An electrician turns this M5 screw with a PZ2 driver at 2.8 N m to clamp a cable and a busbar pin in a circuit breaker. Measured forward from the front of a fixed copper bar, on which its tip presses, the screw runs in a cage whose 4.05 mm long thread starts at 1.85 mm and is drawn 7.87 mm further forward as the clamp closes, and the case's roof stands at 18.8 mm, with an access hole of 7.8 mm diameter and a 9.5 mm pocket behind it. It must never fall out, must push the cage open again when unscrewed, and is needed a million times a year.

A million a year and a stepped round shape point to cold heading with a rolled thread, in 23MnB4 hardened to class 10.9 and zinc plated. At 2.8 N m the screw pushes with about 2,800 N, or 197 MPa in the thread.

The length follows from the closed clamp: 1.85 + 7.87 + 4.05 = 13.8 mm. I make the shank 14.7 mm, so the cage stops 0.9 mm short of the flange.

The flange is 9.2 mm across and 2.2 mm thick. It can't pass the 7.8 mm hole, so the screw is captive, and it bears on the roof when the cage is driven open. The 7.4 mm head fits into the hole while the clamp is open.

The PZ2 recess is 2.6 mm deep, with a small cone for the bit's point. A 0.5 mm chamfer leaves a flat 4 mm tip, which spreads the force on the copper.

CAD program (FreeCAD, mm):

```python
"""Terminal screw. Z points forward from the underside of the flange, not from the bar; the tip that presses on the bar is at Z = -14.7."""

import FreeCAD as App
import Part
from FreeCAD import Vector

Z = Vector(0, 0, 1)
SCREW_D = 5
SCREW_L = 14.7
FLANGE_D = 9.2
FLANGE_H = 2.2
HEAD_D = 7.4
HEAD_H = 3.4
HEAD_ROUND = 1
DRIVE_DEPTH, POINT_R, POINT_H = 2.6, 1.25, 0.7
DRIVE = [App.Rotation(Z, 90 * k).multVec(Vector(x, y, 0)) for k in range(4)
         for x, y in [(2.6, -0.55), (2.6, 0.55), (1.6, 0.55), (1.25, 0.85), (1.35, 1.35), (0.85, 1.25), (0.55, 1.6)]]  # PZ2 with parallel flanks


def rod(diameter, low, high):
    return Part.makeCylinder(diameter / 2, high - low, Vector(0, 0, low))


head = rod(HEAD_D, 0, HEAD_H)
head = head.makeFillet(HEAD_ROUND, [e for e in head.Edges if e.CenterOfMass.z > HEAD_H - 0.01])
shank = rod(SCREW_D, -SCREW_L, 0)
shank = shank.makeChamfer(0.5, [e for e in shank.Edges if e.CenterOfMass.z < -SCREW_L + 0.01])
part = head.multiFuse([rod(FLANGE_D, 0, FLANGE_H), shank]).removeSplitter()

drive = Part.Face(Part.makePolygon(DRIVE + DRIVE[:1]))
drive.translate(Vector(0, 0, HEAD_H))
part = part.cut(drive.extrude(Vector(0, 0, -DRIVE_DEPTH)))
point = Part.makeCone(0, POINT_R, POINT_H, Vector(0, 0, HEAD_H - DRIVE_DEPTH - POINT_H))
part = part.cut(point)  # room for the bit's point

result = part
Part.show(result)
```
